A reclined racing seat in a simulator needs its main shell: back, seat and thigh support. It stands on two aluminium rails, 50 mm wide, at x = ±115 mm, whose tops are z = 0 and which have M6 threads at y = −175 and −75, y forward from the machine's centre. Its top is bolted with M6 to an upright bulkhead whose face is at y = −483.5, at x = ±150, z = 481. Side panels and back ribs will be welded on, and the lap belt's ends are bolted with M8 at the driver's hips. A 100 kg driver presses down at up to 1.5 g and braces against the back with 800 N when braking. The seat is lowered through an opening 430 mm wide at y = −20 that narrows to 375 mm at y = 120. Indoors, padded, six a year.

One folded sheet gives all the surfaces without a seam under the driver. I use 5052-H32, 4.76 mm thick, because it takes a cold bend of 8 mm radius and welds well; 6061-T6 would risk cracking at that radius.

The flat seat spans 180 mm between the rails. The driver's 1,470 N gives 33 N m over its 170 mm length, or 52 MPa. The back leans at 59° above level; 800 N spread over its 528 mm length gives about 35 MPa even before the ribs are on.

Three bends make the shape: a short upright flange that lies against the bulkhead, the back, the flat, and a thigh ramp rising at 36°. The pan is 404 mm wide, but the ramp narrows to 350 mm at its front end, since at full width it would not pass the opening. Holes are 6.6 mm for the rails and bulkhead and 9 mm for the belt.

CAD program (CadQuery, mm):

```python
"""Seat pan. x and y are the brief's; z starts 33.7 below the rails' tops."""

import math
import cadquery as cq

CLEAR = {3: 3.4, 4: 4.5, 5: 5.5, 6: 6.6, 8: 9, 10: 11, 16: 17.5}  # ISO 273 medium


def pairs(*points):
    """Each point and its mirror image across x = 0."""
    return [(s * p[0], *p[1:]) for p in points for s in (-1, 1)]


TUB_BOLT_X = 115
TUB_SLEEVE = (18, CLEAR[10], 21)
RAIL_T = 12.7
SEAT_SCREW_Y = (-175, -75)
SEAT_T = 3.04
SEAT_R = 8
SEAT_W = 404
SEAT_TAPER = (10, 27)
BULKHEAD_Y = -486.5
PAN_T = 4.76
SEAT_Z = TUB_SLEEVE[2] + RAIL_T
SEAT_LINE = [(BULKHEAD_Y + SEAT_T, 535), (BULKHEAD_Y + SEAT_T, 485), (-210, SEAT_Z), (-40, SEAT_Z), (120, 150)]
SEAT_TOP_SCREWS = pairs((150, 515))
ANCHOR_AT = (175, 440)


def far_side(line, thickness):
    """The corners of the far side of a sheet that is bent along line; the metal lies on its left."""
    points = [cq.Vector(*p) for p in line]
    ways = [(b - a).normalized() for a, b in zip(points, points[1:])]
    far = []
    for p, u, v in zip(points, [ways[0], *ways], [*ways, ways[-1]]):
        q = p + cq.Vector(-u.y - v.y, u.x + v.x) * (thickness / (1 + u.dot(v)))
        far.append((q.x, q.y))
    return far


def fillet_bends(body, points, radius):
    """Round the edges that run across the seat through points (y, z)."""
    edges = [body.edges(cq.selectors.NearestToPointSelector((0, *p))).val() for p in points]
    return body.newObject(edges).fillet(radius)


def top(z):
    return cq.Workplane("XY", origin=(0, 0, z))


def across(y):
    """The upright plane across the seat at y, seen from behind."""
    return cq.Workplane("XZ", origin=(0, y, 0))


SEAT_SCREWS = pairs(*[(TUB_BOLT_X, y) for y in SEAT_SCREW_Y])
ANCHOR_POINTS = pairs((ANCHOR_AT[0], -ANCHOR_AT[1]))


def seat_face(leg):
    """The driver's side of one flat of the seat pan: origin at its upper or rear end, -y along it."""
    a, b = (cq.Vector(0, *p) for p in SEAT_LINE[leg:leg + 2])
    u = (b - a).normalized()
    up = cq.Vector(0, -u.z, u.y)
    return cq.Workplane(cq.Plane(origin=a + up * PAN_T, xDir=(-1, 0, 0), normal=up))


SEAT_RAMP = math.dist(*SEAT_LINE[3:])


def ramp_offcut(way):
    """The corner that the thigh ramp loses, across and along it."""
    return [
        (way * SEAT_W / 2, -SEAT_TAPER[0]),
        (way * SEAT_W / 2, -SEAT_RAMP),
        (way * (SEAT_W / 2 - SEAT_TAPER[1]), -SEAT_RAMP),
    ]


far = far_side(SEAT_LINE, PAN_T)
pan = cq.Workplane("YZ").polyline(SEAT_LINE + far[::-1]).close().extrude(SEAT_W / 2, both=True)
pan = fillet_bends(pan, SEAT_LINE[1:-1], SEAT_R + PAN_T)
pan = fillet_bends(pan, far[1:-1], SEAT_R)

for way in (-1, 1):
    pan = pan.cut(seat_face(3).workplane(offset=-PAN_T).polyline(ramp_offcut(way)).close().extrude(PAN_T))

pan = pan.cut(top(SEAT_Z + PAN_T).pushPoints(SEAT_SCREWS).circle(CLEAR[6] / 2).extrude(-PAN_T))
pan = pan.cut(across(SEAT_LINE[0][0]).pushPoints(SEAT_TOP_SCREWS).circle(CLEAR[6] / 2).extrude(-PAN_T))
pan = pan.cut(seat_face(1).pushPoints(ANCHOR_POINTS).circle(CLEAR[8] / 2).extrude(-PAN_T))

result = pan
```
